All fixed pivots of a breaker's snap mechanism sit in one frame; 100,000 a year. Origin: the case floor, straight behind the crossbar's axis; y toward the supply, z forward, in mm.

- Crossbar at z = 22: plastic, 6 in diameter at one side of the frame and 11 at the other, where it runs on to the next pole. It arrives with arms and links already fitted.
- Yoke at (7, 34): 23.4 wide, on a stud each side with a 3 tail. Springs load each stud with an estimated 101 N at worst, still to be tested.
- Pins of 4 with 3 tails: cradle (21.5, 39.5), stop (20.6, 47.5).
- Pins of 3 with 2.2 tails: latch (−10, 38), catch (−19, 46.5). Each tail starts at the far side's inner face.
- Case: 27.6 between walls. Its floor is 1.7 thick round two 5.4 holes at y = −4 and 17.5; M4 screws come from behind. In the wall beside the crossbar's thick end, a notch holds the bar to 0.26 either way along y.

The latch and toggle only work if their pivots keep their distances, so a single U of 1.2 mm steel carries them all. Its holes are pierced in a progressive die. The pins are fixed in it and only the plastic crossbar turns in the steel, so mild steel, zinc-plated, is hard enough. At a yoke stud the bearing stress is 101 / (3 × 1.2) = 28 MPa.

The legs are 23.7 mm apart and give the yoke 0.15 mm a side. Outside, the frame is 26.1 mm wide and fits the 27.6 mm room.

The crossbar's thin end turns in a 6.2 mm hole. The other leg has an 11.2 mm slot, open toward the load end, because a bar with arms and links fitted could not be threaded through a closed hole.

Two M4 threads are drawn into collars 1.3 mm long. They give 2.5 mm of thread instead of 1.2 mm, and they locate the frame in the case's holes.

CAD program (build123d, mm):

```python
"""Frame. The crossbar slides in along a slot of one leg, which the notch in the case's wall then closes.
Against the brief's datum, y is 2 mm less here and z is 7 mm more; x = 0 is midway between the legs."""

from math import acos, degrees
from build123d import *

LENGTH, WIDTH = 150, 67
END, SIDE = LENGTH / 2, WIDTH / 2
SEAM = 47
ROOF = 76
FLOOR = 7
FRAME_SCREWS = [(0, -6), (0, 15.5)]
T = 1.2  # strip
PIN = 3
STOUT_PIN = 4
PLAY = 0.1
EYE = 3.5
HOLE = PIN + PLAY
TAILS = {PIN: 2.2, STOUT_PIN: 3}
FRAME_IN = 11.85
BAR = Vector(-2, 29)
CRADLE_PIN, STOP_PIN, YOKE_PIN = Vector(19.5, 46.5), Vector(18.6, 54.5), Vector(5, 41)
LATCH_PIN, CATCH_PIN = Vector(-12, 45), Vector(-21, 53.5)
SHOULDER = 11
JOURNAL = 6
FRAME_COLLAR = 1.3
HUB = 4
CUT = Mode.SUBTRACT


def turned(point, angle, about=(0, 0)):
    return (Vector(point) - about).rotate(Axis.Z, angle) + about


def outline(*rounds):
    """The face inside a line drawn anticlockwise round (centre, radius) circles; a negative radius is a hollow."""
    rounds = [(Vector(centre), r) for centre, r in rounds]
    runs = []
    for (a, ra), (b, rb) in zip(rounds, rounds[1:] + rounds[:1]):
        out = turned((b - a).normalized(), -degrees(acos((ra - rb) / (b - a).length)))
        runs.append((a + out * ra, b + out * rb))
    with BuildSketch(mode=Mode.PRIVATE) as face:
        with BuildLine():
            for (start, end), (onward, _) in zip(runs, runs[1:] + runs[:1]):
                Line(start, end)
                if (onward - end).length > 1e-4:
                    TangentArc(end, onward, tangent=end - start)
        make_face()
    return face.sketch


def across(face, half, x=0, mode=Mode.ADD):
    """Extrudes a side outline to both sides of x."""
    extrude(Plane.YZ.offset(x) * face, half, both=True, mode=mode)


def disc(centre, d):
    return Pos(Vector(centre)) * Face(Wire.make_circle(d / 2))


def pierce(*centres, d=HOLE):
    for centre in centres:
        across(disc(centre, d), SIDE, mode=CUT)


def pin_holes(*centres, d=PIN):
    """A shouldered pin passes the first leg, and its tail is riveted in the second."""
    pierce(*centres, d=TAILS[d] + PLAY)
    for centre in centres:
        across(disc(centre, d + PLAY), SIDE, -SIDE, CUT)


def upright(face, start, end, mode=Mode.ADD, draft=0):
    """Extrudes a plan outline from one height to another, narrowing by the draft."""
    way = (0, 0, end - start)
    prism = Solid.extrude((Pos(0, 0, start) * face).face(), way)
    if draft:
        prism = prism.draft(prism.faces().sort_by(Axis.Z)[1:-1], Plane((0, 0, start), z_dir=way), draft)
    add(prism, mode=mode)


def folded(points, t, r):
    """The section of a strip along a middle line, with inner bend radius r."""
    with BuildSketch(mode=Mode.PRIVATE) as section:
        with BuildLine():
            FilletPolyline(*points, radius=r + t / 2)
        trace(line_width=t)
    return section.sketch


def channel(side, half, web, reach, t=T, r=T):
    """A U of strip, 2 x half wide inside, with its web's inner face at z = web and its legs cut to a side outline."""
    x, z = half + t / 2, web - t / 2 * (1 if reach > web else -1)
    extrude(Plane.XZ * folded([(-x, reach), (-x, z), (x, z), (x, reach)], t, r), END, both=True)
    across(side, SIDE, mode=Mode.INTERSECT)


def tap(centre, t, z, high):
    """An M4 thread, lengthened by a collar drawn out of the strip's face at z."""
    upright(disc(centre, 4 + t), z, z + high)
    upright(disc(centre, 4), 0, SEAM, CUT)


rear, front, web = -11.2, CRADLE_PIN.X + HUB, FLOOR + T
with BuildPart() as frame:
    channel(outline(((rear, 0), 0), ((front, 0), 0), (CRADLE_PIN, HUB), (STOP_PIN, 3.7), ((1, 56), -6), (CATCH_PIN, EYE),
                    (LATCH_PIN, EYE), ((rear - 1.5, 39.9), -1.5)), FRAME_IN, web, ROOF)
    pin_holes(CATCH_PIN, LATCH_PIN)
    pin_holes(CRADLE_PIN, STOP_PIN, d=STOUT_PIN)
    pierce(YOKE_PIN)
    across(disc(BAR, JOURNAL + 0.2), 2 * T, FRAME_IN, CUT)
    across(outline((BAR, SHOULDER / 2 + 0.1), ((rear - 1, BAR.Y), SHOULDER / 2 + 0.1)), 2 * T, -FRAME_IN, CUT)
    for centre in FRAME_SCREWS:
        tap(centre, T, FLOOR, -FRAME_COLLAR)

result = frame.part
```
